- Needed: a planet gear for the second stage of a robot joint's reducer, 3,000 a year.
- It meshes with a 20-tooth sun and a fixed 100-tooth ring, both module 0.6, 20°, spur. Its axis runs 18 mm from the sun's.
- The partners' teeth are each 0.025 mm thinner than nominal; backlash in a mesh should be about 0.035 mm.
- A drawn cup needle bearing, 12 mm outside and 8 mm wide, is pressed into it.
- Thrust washers, 14 mm across, lie 8.2 mm apart on either side.
- The carrier gives it a round room of 26.4 mm.
- Each mesh carries 500 N at peak and 200 N rated, in both directions; 140 rpm on its pin.
- Runs in grease, indoors.

Sun and ring fix the tooth number: (100 − 20) / 2 = 40, which makes the gear 25.2 mm over its tips and leaves 0.6 mm to the carrier.

The teeth are loaded on both flanks, so I choose 16MnCr5, turned, hobbed and case-hardened. Only the bore is ground afterwards.

The face is 8 mm, as wide as the bearing, with 0.1 mm to each washer. At peak a tooth bends with 500 / (8 × 0.6 × 0.39) = 267 MPa, and at rated load with 107.

I thin each tooth by 0.01 mm. With the partner's 0.025 that gives the 0.035 mm of backlash.

The bore is 11.99 mm and plain right through, since the thin cup takes its shape from it. A rim of 5.25 mm under the tooth roots keeps it round. The tips are chamfered 0.3 mm at both ends, to enter the ring easily.

The model, in build123d:

```python
"""Output planet."""

import math
from build123d import *

EDGE = 0.3
SEAT_FIT = 0.01  # N6: a small bearing's outside over its seat
SMALL_BEARING = (6, 10, 2.5, 7.4)  # MR106, clearance MC5: 0.013 to 0.02, of which a tight ring takes 0.009
NEEDLE_D = 12
NEEDLE_W = 8
PLANET_SEAT_D, SMALL_SEAT_D = (d - SEAT_FIT for d in (NEEDLE_D, SMALL_BEARING[1]))
MODULE, PRESSURE_ANGLE = 0.6, 20
SUN_TEETH = 20
PLANET_TEETH = 40
RING_TEETH = SUN_TEETH + 2 * PLANET_TEETH
TOOTH_THIN = 0.025  # off each tooth: 0.05 of backlash in a mesh of the first stage
OUTPUT_PLANET_THIN = 0.01  # 0.035 in the second stage; with the bearings' play, under 15 minutes of arc at the flange
SUN_TIP_D, PLANET_TIP_D, RING_TIP_D = MODULE * (SUN_TEETH + 2), MODULE * (PLANET_TEETH + 2), MODULE * (RING_TEETH - 2)
SPLINE_D, SPLINE_BORE = MODULE * SUN_TEETH, MODULE * (SUN_TEETH - 2)  # a sun's teeth, turned down, are its spline
OUTPUT_FACE = NEEDLE_W


def around(radius, count, start=0):
    return [(radius * math.cos(a), radius * math.sin(a)) for a in (math.radians(start + 360 * k / count) for k in range(count))]


def chamfered(corners):
    points = []
    for k, (r, z, *size) in enumerate(corners):
        for other in (corners[k - 1], corners[(k + 1) % len(corners)]) if size else ():
            share = size[0] / math.dist((r, z), other[:2])
            points.append((r + (other[0] - r) * share, z + (other[1] - z) * share))
        points += [] if size else [(r, z)]
    return points


def half_section(corners):
    with BuildSketch(Plane.XZ) as sketch:
        with BuildLine():
            Polyline(chamfered(corners), close=True)
        make_face()
    return sketch.sketch


OUTPUT_PLANET_SECTION = [(PLANET_SEAT_D / 2, 0, EDGE), (PLANET_TIP_D / 2, 0, EDGE), (PLANET_TIP_D / 2, OUTPUT_FACE, EDGE), (PLANET_SEAT_D / 2, OUTPUT_FACE)]
GEAR_FORMS = {  # teeth, root radius, tip radius, thinning; a broached hole is the gear that would fill it
    "sun": (SUN_TEETH, MODULE * (SUN_TEETH / 2 - 1.25), SUN_TIP_D / 2 + 0.05, TOOTH_THIN),
    "input planet": (PLANET_TEETH, MODULE * (PLANET_TEETH / 2 - 1.25), PLANET_TIP_D / 2 + 0.05, TOOTH_THIN),
    "output planet": (PLANET_TEETH, MODULE * (PLANET_TEETH / 2 - 1.25), PLANET_TIP_D / 2 + 0.05, OUTPUT_PLANET_THIN),
    "ring": (RING_TEETH, RING_TIP_D / 2 - 0.05, MODULE * (RING_TEETH / 2 + 1.25), -TOOTH_THIN),
    "spline": (SUN_TEETH, SPLINE_BORE / 2 - 0.05, SPLINE_D / 2, TOOTH_THIN)}


def flank(form, steps=2):
    """(radius, degrees from the tooth's middle) up an involute flank, which is radial under the base circle."""
    teeth, root, tip, thin = GEAR_FORMS[form]
    pressure = math.radians(PRESSURE_ANGLE)
    base = MODULE * teeth / 2 * math.cos(pressure)
    start, points = max(root, base), []
    for radius in [root] * (root < base) + [start + (tip - start) * k / steps for k in range(steps + 1)]:
        roll = math.acos(min(base / radius, 1))
        half = (math.pi / 2 - thin / MODULE) / teeth + math.tan(pressure) - pressure - math.tan(roll) + roll
        points.append((radius, math.degrees(half)))
    return points


def gear_outline(form):
    """All teeth of a form; the first points along x."""
    teeth, root, tip, _ = GEAR_FORMS[form]
    pitch, side, edges = 360 / teeth, flank(form), []
    for middle in (k * pitch for k in range(teeth)):
        rising, falling = ([around(r, 1, middle + way * half)[0] for r, half in side] for way in (-1, 1))
        for points in (rising, falling):
            edges += [Edge.make_three_point_arc(*points[-3:])] + [Edge.make_line(*points[:2])] * (len(points) > 3)
        edges.append(Edge.make_three_point_arc(rising[-1], around(tip, 1, middle)[0], falling[-1]))
        edges.append(Edge.make_three_point_arc(falling[0], around(root, 1, middle + pitch / 2)[0], around(root, 1, middle + pitch - side[0][1])[0]))
    return Face(Wire(edges))


UP = (0, 0, 1)

with BuildPart() as planet:
    revolve(half_section(OUTPUT_PLANET_SECTION), Axis.Z)
    extrude(gear_outline("output planet"), OUTPUT_FACE, UP, mode=Mode.INTERSECT)

result = planet.part
```
